A small pin has to pass the movement of a closing centrifuge lid to the microswitch below it. Take the underside of its guide plate as zero, up positive, in mm.

The plate is 2 thick with a 3.2 hole. Above it a cup of 4.7 bore reaches up to 10.3. A return spring, 4.2 outside and 3.6 inside, stands on the plate and must be 6 long when the pin is up. The lid meets the pin at 24.85 and pushes it down to 22. The switch lever waits at −1.7. The spring and lever push back with at most 1.7 N together. The pin must not rise past its upper position, and must go in from above. It slides dry at every run. Quantity: 5,000 a year.

The load is under 2 N, so sliding decides the material: acetal runs dry in the plastic guide. The pin is injection moulded lying in the parting face, so collar and groove need no slides.

It is 26.55 mm long, exactly from the waiting lever at −1.7 to the lid's first touch at 24.85, so both ends follow without lost travel. The stem is 3 mm, with 0.1 mm of play a side in the plate.

A 4.6 mm collar between 8 and 10 mm up rests on the return spring and runs in the cup, which gives the pin a second guide well above the first. At full travel it has come down 2.85 mm and leaves the spring 3.15 mm.

A groove of 2.3 mm diameter just under the plate takes a standard retaining clip, put on after the pin has been dropped in. The clip meets the plate and sets the upper position. The top edge is rounded by 0.3 mm where the lid slides on it.

The part in FreeCAD (millimetres):

```python
"""Switch plunger. Carries the push of the lid's striker down to the lid switch. The guide plate's underside is at z = 36"""

import math

import FreeCAD as App
import Part
from FreeCAD import Vector

STRIKER_TIP = 58
ROOF_Z = (36, 38)
PLUNGER_D = 3
COLLAR_D = 4.6
COLLAR_Z = (44, 46)
CLIP_GROOVE = 2.3
CLIP_T = 0.6
SWITCH_AT = (-3, -63.6, 23)
LEVER_FREE, LEVER_SHUT = 11.3, 8.45  # above the switch's screw holes; it switches at 9.15 and bottoms at 8.3
STROKE = LEVER_FREE - LEVER_SHUT
BREAK = 0.3

low, top, r = SWITCH_AT[2] + LEVER_FREE, STRIKER_TIP + STROKE, PLUNGER_D / 2
groove = (ROOF_Z[0] - CLIP_T - 0.05, ROOF_Z[0])

# Half section in the XZ plane, from the top round to the broken edge
points = [(r - BREAK, top), (0, top), (0, low), (r, low),
          (r, groove[0]), *[(CLIP_GROOVE / 2, z) for z in groove], (r, groove[1]),
          (r, COLLAR_Z[0]), *[(COLLAR_D / 2, z) for z in COLLAR_Z], (r, COLLAR_Z[1]),
          (r, top - BREAK)]
outline = Part.makePolygon([Vector(x, 0, z) for x, z in points])

inset = BREAK * (1 - math.sqrt(0.5))
rounding = Part.Arc(Vector(r, 0, top - BREAK),
                    Vector(r - inset, 0, top - inset),
                    Vector(r - BREAK, 0, top)).toShape()

section = Part.Face(Part.Wire(outline.Edges + [rounding]))
result = section.revolve(Vector(0, 0, 0), Vector(0, 0, 1), 360)
Part.show(result)
```
